Each motor controller in a spraying drone is a bare circuit board, 121 x 43 mm, above the floor of an aluminium case.

- The board runs at 44.4 V. Nothing on its underside may touch the case.
- Allow 30 W of heat from board to case in hover.
- The case's recess is 125 x 46 mm. Its floor is flat apart from pockets along the long edges.
- Leads come up through a grommet 18.6 mm across, on the board's long centreline, 16.5 mm from its middle.
- The part must also hold the board in place, with no screws through it.
- Constant vibration from a motor directly above.
- 1,800 a year.

One soft sheet can insulate, conduct and hold, so I use a 1 mm silicone pad that sticks to board and case. It is thick enough to bed round the joints under the board. At 1 W/m K and about 4,500 mm² of contact it adds roughly 0.2 K/W, so 30 W costs about 6 or 7 K.

The pad measures 122 x 44 mm. It stands 0.5 mm proud of the board on every side, so the board's edge cannot reach the metal, and it still drops into the recess with at least 1 mm to spare along its sides. A 19 mm hole clears the grommet by 0.2 mm all round. The corners have a 1 mm radius.

It is a flat outline with one hole, so it is laser-cut from sheet and needs no tool.

CAD program (build123d, mm):

```python
"""Gap pad. Insulates the board and leads its heat into the case"""

from build123d import *

CASE_X = (420, 555)
LEAD_X = 504
LEAD_WAY = 18
ESC = (121, 43, 1.6)
GAP_PAD_T = 1
CASE_MID = sum(CASE_X) / 2


def gap_pad_plan():
    with BuildSketch() as plan:
        RectangleRounded(ESC[0] + 1, ESC[1] + 1, 1)
        with Locations((LEAD_X - CASE_MID, 0)):
            Circle(LEAD_WAY / 2 + 0.5, mode=Mode.SUBTRACT)
    return plan.sketch


with BuildPart() as sheet:
    extrude(gap_pad_plan(), GAP_PAD_T)

result = sheet.part
```
